A small beach rover's frame needs a straight member along each side, 40 a year. It fits between two cross rails of 30 x 30 mm section, flush with them above and below, in a frame 510 mm long overall. Neighbours come with M5 screws on the centreline of its faces, at these distances from its front end: on top at 36, 148, 206 and 416 mm; underneath, for the wheel drives, at 72, 92, 392 and 412 mm; on the inner face at 20, 125, 220, 332 and 430 mm; on the outer face at 67.3 mm, to be set by template. The wheel drives also need a straight groove 8.2 mm wide to align in. The loaded rover weighs 78 N, shared by two such members on axles 320 mm apart. It works in salt air and sand.

With screws on all four faces and one position set by template, a slot along each face beats drilled and tapped holes. I take 30 x 30 mm slotted aluminium profile and saw it square to 510 - 2 x 30 = 450 mm. There is nothing else to machine.

The slot's mouth is 8.2 mm wide, which gives the wheel drives their groove. Behind 2 mm lips it widens to 16.5 mm, so M5 slot nuts slide to any station.

Strength isn't the issue. Half the weight at mid-span gives 39 x 320 / 4 = 3,100 N mm. The section's four corners alone have a modulus of about 1,000 mm³, so the stress is near 3 MPa. Anodising protects the profile's faces from salt. The two sawn ends are bare, so they get a coat of clear lacquer before the frame is put together.

The model, in CadQuery:

```python
"""Side rail, drawn upright: its front end is at z = 0, and z runs rearward along it."""

import cadquery as cq

PROFILE, PROFILE_R = 30, 2
SLOT_MOUTH, SLOT_LIP, SLOT_WIDE, SLOT_SHOULDER, SLOT_DEEP, SLOT_FLOOR = 8.2, 2, 16.5, 5.6, 9.9, 8
CORE_D, VOID_D, VOID_AT = 6.8, 4.6, 11.6
FRAME_L = 510
SIDE_RAIL_L = FRAME_L - 2 * PROFILE
UP = (0, 0, 1)


def mirrored(points):
    """A half outline and its image in x = 0."""
    return [*points, *[(-x, y) for x, y in reversed(points)]]


length = SIDE_RAIL_L

half = PROFILE / 2
slot = (
    cq.Workplane("XY")
    .polyline(mirrored([(SLOT_MOUTH / 2, half + 1), (SLOT_MOUTH / 2, half - SLOT_LIP), (SLOT_WIDE / 2, half - SLOT_LIP),
                        (SLOT_WIDE / 2, half - SLOT_SHOULDER), (SLOT_FLOOR / 2, half - SLOT_DEEP)]))
    .close()
    .extrude(length)
)

bar = cq.Workplane("XY").rect(PROFILE, PROFILE).extrude(length).edges("|Z").fillet(PROFILE_R)
for angle in (0, 90, 180, 270):
    bar = bar.cut(slot.rotate((0, 0, 0), UP, angle))

bar = (
    bar.faces(">Z").workplane(origin=(0, 0, 0))
    .hole(CORE_D)
    .rarray(2 * VOID_AT, 2 * VOID_AT, 2, 2)
    .hole(VOID_D)
)

result = bar
```
